- Locks and pulls the pawl of a drone's release hook.
- Datum: shaft axis; Z from the pawl's mid-plane toward the outer shell.
- Servo: 25-tooth spline, Ø5.9, from Z -11.2 to -7.6; 0.8 N m rated, 2.4 N m stall, 180° travel.
- Inner shell: Ø10 bore from Z -11 to -5. Water must not pass it.
- Outer shell: Ø6 bush, flange face at Z 4.15; outer face at Z 12, with a Ø6.5 hole.
- Pawl: 8 mm thick, pivot at X -21. Its fork's faces lie at Y +9.3 (to X +3) and Y -5.2 (to X +7).
- At rest: pawl blocked. At a quarter turn: free to turn 11° by hand. Beyond: driven at least 7° against 1.5 N m. It lets go at 4.8°.
- It must also turn by hand tool from outside.
- 800 a year.

One lobe does all three jobs. Its 3 mm nose sits 6 mm off the axis, so it reaches 9 mm. At rest it stands 0.3 mm under the upper finger, which stops the pawl after 0.8°. At 90° it points aside, and only the 5 mm base circle limits the hand. At 160° it has pushed the lower finger down 3.4 mm, which turns the pawl 8.5°. The servo needs about 0.4 N m.

The shaft is 420 stainless, turned, with the lobe milled and the spline broached before hardening; the journals are ground last. A 9.9 mm journal runs in the shell and a 5.92 mm one in the bush. The lobe is wider than either bore, so the shells hold the shaft endways.

A groove takes an 8 x 1 O-ring. The wall between groove and spline hole is 1.5 mm; at stall it sees 25 MPa. The outer end is flush with the shell and has a 1.2 mm screwdriver slot.

CAD program (CadQuery, mm):

```python
"""Cam shaft."""

import math
import cadquery as cq

LEAD_IN = 0.4
CASE_HALF = 12
ROOM_HALF = 5
LEVER_T = 8
PIN_D = 6
RUN = 0.08


def turned(point, angle, about=(0, 0)):
    """A point given relative to a pivot, swung about it."""
    c, s = math.cos(math.radians(angle)), math.sin(math.radians(angle))
    return about[0] + c * point[0] - s * point[1], about[1] + s * point[0] + c * point[1]


CAM_BASE, CAM_NOSE, CAM_THROW, CAM_ROOT = 5, 3, 6, 0.5
CAM_BORE, CAM_PLAY, CAM_BACK, CAM_SLOT = 10, 0.1, -10.9, (1.2, 1.5)
SEAL_GROOVE, SEAL_Z = (8.4, 1.4), -6.5  # for an O-ring 8 x 1
SPLINE_TEETH, SPLINE_D, SPLINE_ROOT, SPLINE_PLAY, SPLINE_DEPTH, SPLINE_HOLE = 25, 5.9, 5.4, 0.1, 3.4, 4.4  # 25T servo spline


def spline_points(play=0):
    radii = ((SPLINE_D + play) / 2, (SPLINE_ROOT + play) / 2)
    return [turned((radii[k % 2], 0), 180 * k / SPLINE_TEETH) for k in range(2 * SPLINE_TEETH)]


CAM_Z = (0.1 - ROOM_HALF, LEVER_T / 2)

flank = math.degrees(math.asin((CAM_BASE - CAM_NOSE) / CAM_THROW))
journal = (
    cq.Workplane("XY")
    .workplane(offset=CAM_BACK)
    .circle((CAM_BORE - CAM_PLAY) / 2)
    .extrude(CAM_Z[0] - CAM_BACK)
)
pin = cq.Workplane("XY").circle((PIN_D - RUN) / 2).extrude(CASE_HALF)
cam = (
    cq.Workplane("XY")
    .workplane(offset=CAM_Z[0])
    .moveTo(*turned((CAM_BASE, 0), flank))
    .lineTo(*turned((CAM_NOSE, 0), flank, (0, CAM_THROW)))
    .threePointArc((0, CAM_THROW + CAM_NOSE), turned((-CAM_NOSE, 0), -flank, (0, CAM_THROW)))
    .lineTo(*turned((-CAM_BASE, 0), -flank))
    .threePointArc((0, -CAM_BASE), turned((CAM_BASE, 0), flank))
    .close()
    .extrude(CAM_Z[1] - CAM_Z[0])
    .union(journal)
    .union(pin)
)
cam = cam.edges(cq.selectors.NearestToPointSelector((0, 0, CAM_Z[1]))).fillet(CAM_ROOT)
cam = cam.faces("<Z or >Z").edges().chamfer(LEAD_IN)

seal_groove = (
    cq.Workplane("XY")
    .workplane(offset=SEAL_Z)
    .circle(CAM_BORE)
    .circle(SEAL_GROOVE[0] / 2)
    .extrude(SEAL_GROOVE[1] / 2, both=True)
)
back = cq.Workplane("XY").workplane(offset=CAM_BACK)
spline_hole = back.circle(SPLINE_ROOT / 2).extrude(SPLINE_HOLE)
spline = (
    cq.Workplane("XY")
    .workplane(offset=CAM_BACK)
    .polyline(spline_points(SPLINE_PLAY))
    .close()
    .extrude(SPLINE_DEPTH)
)
# a screwdriver unlocks it here
slot = (
    cq.Workplane("XY")
    .workplane(offset=CASE_HALF - CAM_SLOT[1])
    .rect(CAM_SLOT[0], 2 * PIN_D)
    .extrude(CAM_SLOT[1])
)

result = cam.cut(seal_groove).cut(spline_hole).cut(spline).cut(slot)
```
